Side stop for sacks, adjustable on a gripper's jaw. Distances are from the gripper's middle, jaws closed.

- Its face toward the sack must set anywhere from 150 to 215 mm, and go no further either way: presser bars end at 141, and a valve box stands outside.
- It passes level through a box-tube bar from 255 to 285 and a clamp from 285 to 297. Both have 14.4 mm holes.
- In the bar's inner wall the hole runs on 8 mm downward.
- An M6 clamp screw bears on it from above, at 291.
- The sack lies on forks whose tops are 145 mm below the holes' axis, and is 100 to 140 high.
- An emergency stop presses each guide outward with 164 N.
- 72 a year, in cement dust.

One bent rod serves as slide and stop. Stainless bar of 14 mm fits the holes with 0.4 mm play and needs no coating that sliding would wear off.

The leg drops 123 mm, so it ends 22 mm above the forks and still meets the lowest sack. With the whole push at its end the moment is 164 N x 0.123 m = 20 N m, about 87 MPa where the flat weakens the rod.

At the widest setting the bend itself enters the bar. With a radius of 60 mm it has dropped 6.4 mm at the inner wall, inside the 8 mm slot.

A flat 1.5 mm deep and 71 long lies under the clamp screw. Less the screw's own 6 mm that gives 65 mm of travel, just the range asked for, and the flat's ends are the stops. It is milled after bending, with the short leg down, so that it faces up. Both ends are chamfered.

The model, in build123d:

```python
"""Jaw guide. Its outer end is at the origin; x runs in toward the sack, z up.

BAR_X, BAR_Z and JAW_GUIDE_TAIL, _X and _Z count outward and up from the jaw's pivot, which lies PIVOT_X from the gripper's middle.
"""

from build123d import *

PIVOT_X = 183
JAW_GUIDES_APART = (300, 430)  # between the faces of two opposite guides, as they can be set, with the jaws shut
BAR_W = 30
BAR_X, BAR_Z = 87, -117
GUIDE_D = 14
GUIDE_CHAMFER = 1
JAW_GUIDE_TAIL, JAW_GUIDE_X, JAW_GUIDE_Z, JAW_GUIDE_LOW, JAW_GUIDE_R = 144, -24, -243, 3, 60
GUIDE_FLAT = 1.5
CLAMP_T = 12
LOW = (Align.CENTER, Align.CENTER, Align.MIN)


def bent_rod(d, first, second, radius, edge):
    """A rod that runs along x from the origin and bends down."""
    with BuildPart(mode=Mode.PRIVATE) as rod:
        with BuildLine(Plane.XZ) as path:
            FilletPolyline((0, 0), (first, 0), (first, -second), radius=radius)
        with BuildSketch(Plane.YZ):
            Circle(d / 2)
        sweep(path=path.line)
        if edge:
            chamfer([e for f in rod.faces().filter_by(GeomType.PLANE) for e in f.edges()], edge)
    return rod.part


JAW_GUIDE_LEGS = (JAW_GUIDE_TAIL - JAW_GUIDE_X, BAR_Z - JAW_GUIDE_LOW - JAW_GUIDE_Z)
GUIDE_SCREW_AT, GUIDES_APART = JAW_GUIDE_TAIL - BAR_X - BAR_W / 2 - CLAMP_T / 2, 2 * (PIVOT_X + JAW_GUIDE_X) - GUIDE_D
GUIDE_FLAT_ENDS = [GUIDE_SCREW_AT + (apart - GUIDES_APART + s * 6) / 2 for apart, s in zip(JAW_GUIDES_APART, (-1, 1))]

with BuildPart() as guide:
    add(bent_rod(GUIDE_D, *JAW_GUIDE_LEGS, JAW_GUIDE_R, GUIDE_CHAMFER))
    with Locations((sum(GUIDE_FLAT_ENDS) / 2, 0, GUIDE_D / 2 - GUIDE_FLAT)):
        Box(GUIDE_FLAT_ENDS[1] - GUIDE_FLAT_ENDS[0], GUIDE_D, GUIDE_D, align=LOW, mode=Mode.SUBTRACT)

result = guide.part
```
